The forearm of a robot rolls on a hollow spindle, and this gear turns it in an oil-filled case. The datum is the spindle's end face; distances run away from the spindle.
- Spindle: 88 mm pilot bore, 12 mm deep, with a 3 mm thick O-ring in a 2.4 mm deep recess at its mouth; ten M10 threads on a 109 mm circle.
- A shim, 146 mm outside, lies flush with the datum on a tapered bearing's inner ring. The gear must clamp it.
- The case's floor stands at 4 mm, outside the bearing's 180 mm outer ring. The case's wall lies 142 mm from the axis.
- Pinion: module 3, 14 teeth, profile shift +0.3, 156 mm away, toothed from 6 to 50 mm.
- A cable sleeve is pressed into a 78 mm bore over 30 mm.
- Torque: 1,170 N m rated, 2,600 N m peak.

At 156 mm centres the wheel has 90 teeth. Peak torque puts 2,600 / 0.135 = 19 kN on them, so they are 40 mm wide and of case-hardened 16MnCr5. The blank is forged, turned and hobbed, and fits and flanks are ground after hardening.

An 87.96 mm spigot centres the wheel and passes through the O-ring. Next to it, the face of a 146 mm step squeezes the O-ring from 3 to 2.4 mm, and presses on the shim and so holds the bearing's preload. The step is 8 mm high, which lifts the toothed rim 4 mm clear of the case's floor. The tips reach 137 mm, 5 mm inside the wall.

Ten M10 screws of class 12.9 hold the wheel by friction. At about 45 kN each, 10 × 45 × 0.12 × 54.5 mm gives 2.9 kN m, above the peak. Their heads lie in an 18 mm dish, which also takes out weight and leaves a 30 mm web for the screws and the sleeve.

CAD program (CadQuery, mm):

```python
"""Roll wheel."""

import math
import cadquery as cq

LEAD = 0.8
SLIP = 0.04
CLEAR = {3: 3.4, 4: 4.5, 5: 5.5, 6: 6.6, 8: 9, 10: 11, 12: 13.5, 16: 17.5, 20: 22}
SLEEVE_SEAL = {"bore": 80, "outside": 100, "width": 10}
ROLL_PILOT = 88
ROLL_WEB = 30
ROLL_WHEEL = {"module": 3, "teeth": 90, "shift": -0.3}
BACKLASH = 0.03
WHEEL_WIDE = 40
WHEEL_DISH = 18


def polar(radius, angle):
    return radius * math.cos(math.radians(angle)), radius * math.sin(math.radians(angle))


def circle_of(diameter, count, start=0):
    return [polar(diameter / 2, start + 360 * k / count) for k in range(count)]


ROLL_WHEEL_SCREWS = circle_of(109, 10)


def tip_diameter(gear):
    return gear["module"] * (gear["teeth"] + 2 + 2 * gear["shift"])


def teeth(gear, start, width):
    """Involute gaps to cut into a blank, with a tooth on +x."""
    m, z, shift = gear["module"], gear["teeth"], gear["shift"]
    pressure = math.radians(20)
    base, root, tip = m * z / 2 * math.cos(pressure), m * (z / 2 - 1.25 + shift), tip_diameter(gear) / 2 + 0.2

    def flank(r, side):
        roll = math.acos(base / r)
        half = (m * (math.pi / 2 + 2 * shift * math.tan(pressure)) - BACKLASH) / (m * z) + math.tan(pressure) - pressure - math.tan(roll) + roll
        return polar(r, 180 / z + side * (180 / z - math.degrees(half)))

    middle = (root + tip) / 2
    gap = (
        cq.Workplane("XY", origin=(0, 0, start))
        .moveTo(*flank(root, -1))
        .threePointArc(flank(middle, -1), flank(tip, -1))
        .threePointArc(flank(tip, 0), flank(tip, 1))
        .threePointArc(flank(middle, 1), flank(root, 1))
        .threePointArc(flank(root, 0), flank(root, -1))
        .close()
        .extrude(width)
        .val()
    )
    return cq.Workplane("XY").polarArray(0, 0, 360, z).eachpoint(lambda loc: gap.moved(loc))


spigot = (ROLL_PILOT - SLIP) / 2
hub = 146 / 2
tip = tip_diameter(ROLL_WHEEL) / 2
bore = (SLEEVE_SEAL["bore"] - 2) / 2
dish = 226 / 2
top = ROLL_WEB + WHEEL_DISH

# an O-ring round its spigot keeps the oil out of the spindle's bore
wheel = (
    cq.Workplane("XZ")
    .polyline([
        (spigot - LEAD, -10),
        (spigot, -10 + LEAD),
        (spigot, 0),
        (hub - LEAD, 0),
        (hub, LEAD),
        (hub, 8),
        (tip - LEAD, 8),
        (tip, 8 + LEAD),
        (tip, top - LEAD),
        (tip - LEAD, top),
        (dish + LEAD, top),
        (dish, top - LEAD),
        (dish, ROLL_WEB),
        (bore + LEAD, ROLL_WEB),
        (bore, ROLL_WEB - LEAD),
        (bore, -10 + LEAD),
        (bore + LEAD, -10),
    ])
    .close()
    .revolve(360, (0, 0, 0), (0, 1, 0))
)
wheel = wheel.cut(teeth(ROLL_WHEEL, 8, WHEEL_WIDE))
screws = cq.Workplane("XY").pushPoints(ROLL_WHEEL_SCREWS).circle(CLEAR[10] / 2).extrude(ROLL_WEB)

result = wheel.cut(screws)
```
